Background: in a toy robot's wheel, this piece turns with the shaft and drives the hub through two spring noses. When the wheel is forced, the noses jump.

- Shaft: steel, 2.6 mm seat with a raised knurl, 3.6 mm long. The piece must stay on it without a screw.
- Noses: two, opposite each other, of acetal. At rest their tips are 8.35 mm from the axis; tips 0.5 mm wide, flanks at 40 degrees, 1.05 mm high. Each yields outward at about 8.6 N/mm.
- The beams behind the noses begin 9.4 mm from the axis, and must never touch the piece.
- Slip torque about 0.12 N m, the same in both directions.
- It is pushed on last, from outside, past the noses.
- 40,000 a year, two in each robot.

The spring is given, so notch depth sets the torque. I make the star 18 mm across with notches 0.5 mm deep. Their bottoms lie at 8.5 mm, so the noses stay pressed in by 0.15 mm and there is no rattle. To slip, each nose rises 0.65 mm, about 5.6 N, which on 40 degree flanks with friction gives 0.12 N m for the pair. The rim at 9.0 mm stays 0.4 mm inside the beams.

There are twelve notches. The number must be even, so that both noses drop in together, and the symmetrical flanks make both directions alike.

The face that goes on first has a 0.8 mm chamfer. It begins at 8.2 mm, inside the noses' tips, and spreads them as the star is pressed on. The bore is 2.56 mm, and the knurl bites into it along 2.7 mm.

Nylon is tough enough for the knurl and is unlike the acetal that rubs on it.

The model, in build123d:

```python
"""Clutch star. z = 0 is the face toward the hub's web; the chamfer there spreads the beams as the star is pressed on."""

import math
from build123d import *

STAR_D = 18.0
STAR_T = 3.0
NOTCHES = 12
NOTCH_DEEP = 0.5
FLANK = 40.0
NOSE_TIP = 0.5
KNURL_BITE = 0.04
LEAD_IN = 0.3
STAR_SEAT_D = 2.6  # its knurl rises to 2.85, and passes bush and hub
CUT = Mode.SUBTRACT


def both(x, *rest):
    return [(x, *rest), (-x, *rest)]


def outline(points, radius=0.0, plane=Plane.XY):
    """A polygon with rounded corners, counter-clockwise."""
    turn = sum(a[0] * b[1] - a[1] * b[0] for a, b in zip(points, [*points[1:], points[0]]))
    with BuildSketch(plane) as shape:
        Polygon(*(points if turn > 0 else points[::-1]), align=None)
        if radius:
            fillet(shape.vertices(), radius)
    return shape.sketch


def turned(points):
    """The half section (r, z) of a round piece."""
    return outline(points, plane=Plane.XZ)


def clutch_tooth(tip, high):
    """A nose or a notch on +y, pointing at the axis from the radius `tip` outward."""
    foot = NOSE_TIP / 2 + high / math.tan(math.radians(FLANK))
    return [*both(NOSE_TIP / 2, tip), *both(foot, tip + high)[::-1]]


r, bore = STAR_D / 2, (STAR_SEAT_D - KNURL_BITE) / 2
with BuildPart() as star:
    revolve(turned([(bore + LEAD_IN, 0), (r - 0.8, 0), (r, 0.8), (r, STAR_T), (bore, STAR_T), (bore, LEAD_IN)]), axis=Axis.Z)
    with BuildSketch():
        with PolarLocations(0, NOTCHES):
            add(outline(clutch_tooth(r - NOTCH_DEEP, 1)))
    extrude(amount=STAR_T, mode=CUT)

result = star.part
```
